- Front shell of a motor drive's operator panel. It carries keys, lamps and display, latches into a pocket and comes out by hand, under 30 N.
- Datum: middle of the pocket floor; positions x/y, z outward.
- Pocket: 72.5×95.5 at its floor, 15.5 deep, floor 2 thick; latch windows 3.7×8.5 at ±34.3/2, finger scoops beside them.
- Board: front face z 6.5; screw holes −29/−28.5, 29/−29.5, −19/39, 29/39. Tapping screws 2.2×9.5 from behind, heads seated at z 3.1.
- Rear plate: 68.1×91.1, z 0 to 1.8; sides cut back to x ±32 from y −3 to 20, where the latches bend in.
- Oval keys 14.2×11.2: −11/0.7, −11/−25.7, −21/−36.8, −1.1/−36.8, 18.8/−36.8, 18.8/−22.7; upright −24.2/−12.5, 2.2/−12.5. Round key 10.4: −11/−12.5. Flange fronts z 13.3.
- Lamps 3: −26.7/38.7, −11/38.7, 4.7/38.7, 20.4/38.7, 27.2/31, 27.2/23, 27.2/15.
- Display 51×15.5: −4/21.4. Encoder shaft 6: 20.4/−2.2.
- Face film 64.4×90.4×0.25, sides bowed out 1.8; beneath it a display film 55×19×0.5.
- 40 °C, dust; 30,000 a year.

Removal by hand decides the side walls. Slits free an arm 21 long in each, with a hook that catches under the pocket floor. The barbs are square, so they hold until both arms are pressed. Two ribs on each arm, 1.8 proud, give the fingers something to pull on.

A hook must bend in by 0.6, at 17 from the arm's root. With a 1.8 wall the strain is 1.5 × 1.8 × 0.6 / 17² = 0.6%, which ABS takes repeatedly. I expect about 10 N on each arm, to be tested.

The shell is moulded in ABS V0, with a slide at each side for slits, ribs and barbs. The back of the face lies at z 13.7. This leaves the key flanges 0.4 of float, so the face does not hold a switch down. Key openings have 0.2 of clearance all round, and the narrowest web between them is 2.0. Both films lie in recesses of their own thickness, and four posts meet the board at its screws.

CAD program (FreeCAD, mm):

```python
"""Keypad front."""

import math
import FreeCAD as App
import Part
from FreeCAD import Vector

DRAFT = 0.5
PLAY = 0.2
BARB = 0.75
NOSE = 3
LEAD_IN = 1.5
SLACK = 0.2
SLIT = 1.6
KEYPAD = (72, 95)
KEYPAD_T = 15.5
KEYPAD_WALL = 1.8
POCKET_WALL = 2
FACE_Z = KEYPAD_T - KEYPAD_WALL
OVERLAY, OVERLAY_BOW, OVERLAY_T = (64.4, 90.4), 1.8, 0.25
WINDOW, WINDOW_AT, FILTER, FILTER_T = (52.5, 16), (-4, 21.4), (55, 19), 0.5
LAMPS = [(-26.7 + 15.7 * i, 38.7) for i in range(4)] + [(27.2, 31 - 8 * i) for i in range(3)]
LAMP_HOLE = 3.3
OVAL_KEY = (7.1, 5.6)
ROUND_KEY = 5.2
CROSS_X, CROSS_Y, CROSS_PITCH, ROW_X, ROW_Y, ROW_PITCH, RUN_Y = -11, -12.5, 13.2, -1.1, -36.8, 19.9, -22.7
KEYS = {  # x, y, turn
    "up": (CROSS_X, CROSS_Y + CROSS_PITCH, 0), "down": (CROSS_X, CROSS_Y - CROSS_PITCH, 0),
    "program": (CROSS_X - CROSS_PITCH, CROSS_Y, 90), "shift": (CROSS_X + CROSS_PITCH, CROSS_Y, 90),
    "quick": (ROW_X - ROW_PITCH, ROW_Y, 0), "function": (ROW_X, ROW_Y, 0), "enter": (CROSS_X, CROSS_Y, 0),
    "run": (ROW_X + ROW_PITCH, RUN_Y, 0), "stop": (ROW_X + ROW_PITCH, ROW_Y, 0)}
KNOB_AT = (20.4, -2.2)
SHAFT_D = 6
ARM_TIP_Y, ARM_ROOT_Y, ARM_H, ARM_SLIT = -2, 19, 13.3, 1  # latch arms along the side walls
PRESS_RIB, PRESS_PROUD = (12, 1.2), 1.8
KEYPAD_HOOK_Y = 2
KEYPAD_HOOK_W = 7
KEY_BOARD_Z = 4.9
KEYPAD_SCREWS = [(-29, -28.5), (29, -29.5), (-19, 39), (29, 39)]
BOARD_T = 1.6


def narrowing(height):
    """Inset of a drafted side over a height."""
    return height * math.tan(math.radians(DRAFT))


def rect(size, z, r, at=(0, 0), grow=0):
    """Wire of a rectangle with rounded corners."""
    w, h = (s / 2 + grow for s in size)
    x, y = at
    r += grow
    arcs = [Part.makeCircle(r, Vector(x + i * (w - r), y + j * (h - r), z), Vector(0, 0, 1), a, a + 90)
            for i, j, a in ((1, 1, 0), (-1, 1, 90), (-1, -1, 180), (1, -1, 270))]
    edges = []
    for arc, following in zip(arcs, arcs[1:] + arcs[:1]):
        edges += [arc, Part.makeLine(arc.Vertexes[-1].Point, following.Vertexes[0].Point)]
    return Part.Wire(edges)


def pad(size, z0, z1, r):
    """Rounded block from z0 up to z1, narrowing by the draft."""
    return Part.makeLoft([rect(size, z0, r), rect(size, z1, r, grow=-narrowing(z1 - z0))], True, True)


def prism(wire, height):
    return Part.Face(wire).extrude(Vector(0, 0, height))


def discs(d, z0, z1, *places):
    """Like upright cylinders."""
    return [Part.makeCylinder(d / 2, z1 - z0, Vector(x, y, z0)) for x, y in places]


def hook(reach, width, thick, barb=BARB):
    """Snap hook: an arm along z behind x = 0, whose barb catches an edge at z = reach."""
    root = reach + SLACK
    tip, half = reach + NOSE, width / 2
    inset = narrowing(tip)
    # The wedge narrows along y, so it is stood up along z
    arm = Part.makeWedge(-thick, 0, -half, inset - half, inset - thick, 0, tip, half, half - inset, -inset)
    arm.rotate(Vector(0, 0, 0), Vector(1, 0, 0), 90)
    catch = Part.makeBox(barb + 0.4, 2 * (half - 0.3), tip - root, Vector(-0.4, 0.3 - half, root))
    # A ramp and two chamfers lead it in
    ramp = Part.makePolygon([Vector(x, -width, z) for x, z in
                             ((barb, root + 0.5), (barb, tip), (-0.45, tip), (barb, root + 0.5))])
    cuts = [Part.Face(ramp).extrude(Vector(0, 2 * width, 0))]
    for y in (-half, half):
        corner = Part.makePolygon([Vector(-thick - barb, y + i * LEAD_IN, tip + j * LEAD_IN)
                                   for i, j in ((1, 0), (0, 1), (-1, 0), (0, -1), (1, 0))])
        cuts.append(Part.Face(corner).extrude(Vector(2 * (thick + barb), 0, 0)))
    return arm.fuse(catch).removeSplitter().cut(cuts).removeSplitter()


def overlay_block(z0, z1, grow=0):
    """Block with the outline of the overlay."""
    w, h = (s / 2 + grow for s in OVERLAY)
    outline = Part.Wire([
        Part.makeLine(Vector(-w, -h, z0), Vector(w, -h, z0)),
        Part.Arc(Vector(w, -h, z0), Vector(w + OVERLAY_BOW, 0, z0), Vector(w, h, z0)).toShape(),
        Part.makeLine(Vector(w, h, z0), Vector(-w, h, z0)),
        Part.Arc(Vector(-w, h, z0), Vector(-w - OVERLAY_BOW, 0, z0), Vector(-w, -h, z0)).toShape()])
    block = prism(outline, z1 - z0)
    corners = [e for e in block.Edges if e.BoundBox.ZLength > (z1 - z0) / 2]
    return block.makeFillet(2.5 + grow, corners)


def face_openings(play):
    """Openings for keys, lamps, display and knob shaft."""
    height = KEYPAD_T - FACE_Z
    openings = []
    for name, (x, y, turn) in KEYS.items():
        if name == "enter":
            key = Part.makeCylinder(ROUND_KEY + play, height)
        else:
            oval = Part.Ellipse(Vector(0, 0, 0), OVAL_KEY[0] + play, OVAL_KEY[1] + play)
            key = prism(Part.Wire(oval.toShape()), height)
        key.Placement = App.Placement(Vector(x, y, FACE_Z), App.Rotation(Vector(0, 0, 1), turn))
        openings.append(key)
    openings += discs(LAMP_HOLE, FACE_Z, KEYPAD_T, *LAMPS)
    openings += discs(SHAFT_D + 2, FACE_Z, KEYPAD_T, KNOB_AT)
    openings.append(prism(rect(WINDOW, FACE_Z, 1, WINDOW_AT), height))
    return openings


def arm_slits():
    """The slits under the face and at the tip that make a latch arm of the keypad's right wall."""
    x0, x1 = KEYPAD[0] / 2 - KEYPAD_WALL - 0.5, KEYPAD[0] / 2 + 1
    under = Part.makeBox(x1 - x0, ARM_ROOT_Y - ARM_TIP_Y, ARM_SLIT, Vector(x0, ARM_TIP_Y, ARM_H))
    end = Part.makeBox(x1 - x0, SLIT, ARM_H + ARM_SLIT, Vector(x0, ARM_TIP_Y - SLIT, 0))
    return under.fuse(end).removeSplitter()


def both_sides(shape):
    """A shape on the right and its mirror image on the left."""
    return [shape, shape.mirror(Vector(0, 0, 0), Vector(1, 0, 0))]


seat, board_top = KEYPAD_T - OVERLAY_T, KEY_BOARD_Z + BOARD_T
part = pad(KEYPAD, 0, KEYPAD_T, 1.5)
part = part.makeFillet(0.6, [e for e in part.Edges if e.CenterOfMass.z > KEYPAD_T - 0.01])
part = part.cut(pad([s - 2 * KEYPAD_WALL for s in KEYPAD], 0, FACE_Z, 0.8))
part = part.cut(overlay_block(seat, KEYPAD_T, PLAY))
part = part.cut(prism(rect(FILTER, seat - FILTER_T, 1, WINDOW_AT, PLAY), FILTER_T))
part = part.cut(face_openings(PLAY))
post_h = FACE_Z - board_top
posts = [Part.makeCone(2.3 - narrowing(post_h), 2.3, post_h, Vector(x, y, board_top)) for x, y in KEYPAD_SCREWS]
part = part.fuse(posts).removeSplitter()
part = part.cut(discs(1.7, board_top, FACE_Z, *KEYPAD_SCREWS))

# Each arm's free end lies in a scoop, with two press ribs at its mouth and a hook behind
part = part.cut(both_sides(arm_slits()))
additions = []
for i in (1, 3):
    rib = Part.makeBox(PRESS_PROUD + 1, PRESS_RIB[0], PRESS_RIB[1],
                       Vector(KEYPAD[0] / 2 - 1, ARM_TIP_Y, ARM_H - i * PRESS_RIB[1]))
    additions += both_sides(rib)
latch = hook(POCKET_WALL, KEYPAD_HOOK_W, KEYPAD_WALL)
latch = latch.rotated(Vector(0, 0, 0), Vector(1, 0, 0), 180).translated(Vector(KEYPAD[0] / 2, KEYPAD_HOOK_Y, 0))
additions += [latch, latch.rotated(Vector(0, KEYPAD_HOOK_Y, 0), Vector(0, 0, 1), 180)]

result = part.fuse(additions).removeSplitter()
Part.show(result)
```
